This upright carrier holds a running robot's electronics between two side frames whose inner faces are 87 mm either side of the middle, and it stands on a shelf that is the zero for heights; the frames' M4 screws come through at 32 and 192 mm, and the shoulder drives begin at 233 mm. On its rear go a power board of 150 × 110 mm on 6 mm spacers (M3 at ±70 mm, heights 22 and 122), a radio receiver (±24, height 166) and a brake resistor with a 120 × 30 mm base (±55, height 201) that sheds up to 150 W into the carrier, and on its front two computers with bodies 112 mm wide (±63, heights 14 and 94, and 122 and 202). Cables must pass from front to rear, the load is about 1.5 kg at 3 g, and 50 are needed a year.

One flat plate can take units on both faces, and the resistor's heat decides its material: aluminium, 6061. At 8 mm it also takes the frames' M4 screws in its edges, so no angle brackets are needed. It is 174 mm wide and 218 mm high, which leaves 15 mm under the shoulder drives.

The load of 1.5 kg at 3 g is only 44 N, so two large windows, 108 mm wide, remove metal behind the boxes. They stop at 158 mm. The plate above is left whole across the middle, to spread the resistor's heat.

The carrier can take the 150 W only in bursts. These first warm the 0.21 kg above the windows, by up to 48 K a minute, because only strips 7 and 6 mm wide beside each upper slot lead the heat down. The carrier's two faces come to 0.041 m² and shed about 1 W/K in a fan's air (25 W/m²K), so steady 150 W would hold it some 150 K above that air, with the computers bolted to it. The side frames draw off a part of this, but not enough. So a 70 °C thermal switch, normally closed and at most 10 mm wide and 20 mm high, is bonded to the rear 40 mm left of the middle at height 172, between receiver, resistor and slot. From 40 °C, 150 W opens it in some 40 s, and the motion computer then brings the robot to a stand. The power board's designer is asked for a two-pin socket that puts the switch in series with the line by which this computer watches the resistor.

Four slots 20 mm wide are cut for cables near the edges, outside the computers' bodies. They leave 6 mm of plate at each side, and the edge threads lie above and below them. The upper two are clear on both faces and take the cables; the power board hides the lower two but for 6 mm of their width.

All M3 holes are tapped right through, so units can be changed without reaching behind for nuts. Profile, windows and threads are milled from plate.

CAD program (OpenSCAD, mm):

```openscad
/* Electronics tray, with x forward, y to the left and z up.

Heights count from the robot's hip centres: the top of the shelf, the brief's zero, lies on z = 218. */

$fn = 96;
eps = 0.01;

LEFT = 1;
RIGHT = -1;
PITCH = 0.7; // M4
SHELL = 2.5; // printed covers
TORSO_HALF = 97.5;
FRAME_T = 8;
FRAME_Y = TORSO_HALF - SHELL - FRAME_T; // inner face of the side frames
SHELF_Z = 210;
SPINE_X = -24; // the tray with computers, power board and radio stop
SPINE_TOP = 436;
FRAME_SCREWS = [for (z = [250, 410]) [SPINE_X + FRAME_T / 2, z]];
POWER_BOARD_Z = 290;
POWER_BOARD_HOLES = [140, 100];
COMPUTER_Z = [272, 380]; // motion, navigation
COMPUTER_HOLES = [126, 80];
BRAKE_SIZE = [100, 30, 12]; // the resistor's body; the tray is its heat sink
RECEIVER_Z = 384;
BRAKE_Z = 419; // its thermal switch is bonded to the rear face at y = 40, z = 390

module oblong(u0, u1, v0, v1, r) {
    translate([u0 + r, v0 + r])
        offset(r)
            square([u1 - u0 - 2 * r, v1 - v0 - 2 * r]);
}

module corners(size, z) {
    for (a = [-1, 1], b = [-1, 1])
        translate([a * size[0] / 2, z + b * size[1] / 2])
            children();
}

module pair(y, z) {
    for (way = [-1, 1])
        translate([way * y, z])
            children();
}

// A blind thread, from z = 0 down
module tap(size, pitch, depth) {
    translate([0, 0, -depth])
        cylinder(d = size, h = depth + eps);
    translate([0, 0, -depth - 2.5 * pitch])
        cylinder(d = size - pitch, h = depth + 2.5 * pitch);
}

// The plate's face, drawn in (y, z)
module profile() {
    difference() {
        translate([-FRAME_Y, SHELF_Z + FRAME_T])
            square([2 * FRAME_Y, SPINE_TOP - SHELF_Z - FRAME_T]);

        for (z = [[228, 316], [332, 376]])
            oblong(-54, 54, z[0], z[1], 10);

        // cable ways
        for (y = [-81, 61], z = [[256, 300], [352, 398]])
            oblong(y, y + 20, z[0], z[1], 8.5);

        // M3 threads
        corners(POWER_BOARD_HOLES, POWER_BOARD_Z) circle(d = 3);
        pair(24, RECEIVER_Z) circle(d = 3);
        for (z = COMPUTER_Z)
            corners(COMPUTER_HOLES, z) circle(d = 3);
        pair(BRAKE_SIZE[0] / 2 + 5, BRAKE_Z) circle(d = 3);
    }
}

module frame_threads() {
    for (p = FRAME_SCREWS, side = [LEFT, RIGHT])
        translate([p[0], side * FRAME_Y, p[1]])
            rotate([-side * 90, 0, 0])
                tap(4, PITCH, 10);
}

module tray() {
    difference() {
        translate([SPINE_X, 0, 0])
            rotate([90, 0, 90])
                linear_extrude(FRAME_T)
                    profile();
        frame_threads();
    }
}

tray();
```
